This piece turns air pressure into the stroke of a feeder finger. Datum: its rear face in the bore, z forward.

1. Bore 8.04 mm, stroke 8.5 mm, up to 7 bar: 35 N out, 26 N in. A soft stop meets the rear face.
2. Drawn in, the smooth bore starts only at z 1.0, and the rear stop gives a little. The seal, 8 × 5.4 × 1.1 mm, must stay in the smooth bore.
3. It carries a ring magnet 7 × 5 × 2.5 mm; ahead of that a collar, 4.2 mm bore and 2.2 mm long, whose front face must lie at z 8.5; then a rubber ring, 3.3 mm hole and 1 mm thick. The ring's stopping blow comes back through the collar.
4. The rod passes a 4 mm guide and lip seal.
5. At the front it hangs in a finger's T-slot: hook 1.5 mm thick with a 2.4 mm gap, slot 1.6 mm long, ending at z 28.6. The finger must float sideways.

Unlubricated air. 6,000 a year.

Piston and rod are one piece of stainless 303, turned from bar, so no joint can leak or loosen. The 303 resists damp air and cuts cleanly.

The piston is 7.4 mm across, clear of the bore. Its seal groove, 5.4 mm across and 1.3 mm wide, starts 1.4 mm from the rear face, which keeps the seal in the smooth bore while the stop gives.

Ahead of it the diameter steps down, so that magnet, collar and rubber ring slide on from the front. The magnet sits on 4.9 mm, with 0.2 mm of end play. The step to 4.16 mm at z 6.3 is the collar's shoulder: it takes the stopping blow, so the magnet does not. A groove 3.5 mm across holds the rubber ring.

The rod is 3.94 mm. Its neck is 2 mm across and 1.7 mm long, which leaves it 0.2 mm to each side in the hook. The 26 N pull gives 26/3.14 = 8 MPa there. The head is 1.5 mm long, with 0.1 mm of end play.

The model, in CadQuery:

```python
"""Piston."""

import cadquery as cq

PLAY = 0.06
LEAD_IN = 0.3
LENGTH = 57
BORE_D, ROD_D = 8, 4
STROKE = 8.5  # the middle of 8 +1/0
CAP_Y = 0.7
CAP_L = 5.5
CAP_END = CAP_Y + CAP_L
SEAL_GROOVE_W = 1.3
HEAD_BUMPER_T = 1.8
BUMPER_T = 1
BUMPER_GROOVE_D = 3.5
PISTON_D, PISTON_L, PISTON_GROOVE_D = 7.4, 3.6, 5.4
PISTON_LAND = 1.4  # keeps the seal in the smooth bore while the rear stop gives
MAGNET_BORE = 5
MAGNET_L = 2.5
MAGNET_PLAY = 0.1
MAGNET_END_PLAY = 0.2
COLLAR_BORE = 4.2
COLLAR_L = 2.2
COLLAR_PLAY = 0.04
COLLAR_AT = PISTON_L + MAGNET_L + MAGNET_END_PLAY
BUMPER_AT = COLLAR_AT + COLLAR_L
NECK_D, NECK_L, ROD_HEAD_L = 2, 1.7, 1.5
PISTON_Y = CAP_END + HEAD_BUMPER_T + STROKE  # extended
REACH = 26.5
FINGER_L = 41.5
HOOK_L = 1.5
T_SLOT_L = 1.6
HEEL_Y = LENGTH + REACH - FINGER_L  # extended
ROD_END = HEEL_Y + HOOK_L + T_SLOT_L - PISTON_Y


def half_section(points):
    """A closed profile of (diameter, z) points, to revolve about Z."""
    return cq.Workplane("XZ").polyline([(d / 2, z) for d, z in points]).close()


def piston_outline():
    """(diameter, z) from the rod's head back to the piston's rear face, without the grooves and the neck."""
    rod, collar, magnet = ROD_D - PLAY, COLLAR_BORE - COLLAR_PLAY, MAGNET_BORE - MAGNET_PLAY
    return [(rod - 2 * LEAD_IN, ROD_END), (rod, ROD_END - LEAD_IN), (rod, BUMPER_AT), (collar, BUMPER_AT - LEAD_IN),
            (collar, COLLAR_AT), (magnet, COLLAR_AT), (magnet, PISTON_L), (PISTON_D, PISTON_L), (PISTON_D, 0)]


head, rod = ROD_END - ROD_HEAD_L, ROD_D - PLAY
piston = half_section([(0, ROD_END), *piston_outline(), (0, 0)]).revolve(360, (0, 0, 0), (0, 1, 0))
for d, z, width in ((PISTON_GROOVE_D, PISTON_LAND, SEAL_GROOVE_W), (BUMPER_GROOVE_D, BUMPER_AT, BUMPER_T), (NECK_D, head - NECK_L, NECK_L)):
    piston = piston.cut(cq.Workplane("XY", origin=(0, 0, z)).circle(BORE_D / 2 + 1).circle(d / 2).extrude(width))
for d, z in ((rod, head), (rod, head - NECK_L), (PISTON_D, 0)):
    piston = (
        piston.edges("%CIRCLE")
        .filter(lambda e: abs(e.radius() - d / 2) < 1e-4 and abs(e.Center().z - z) < 1e-4)
        .chamfer(LEAD_IN)
    )

result = piston
```
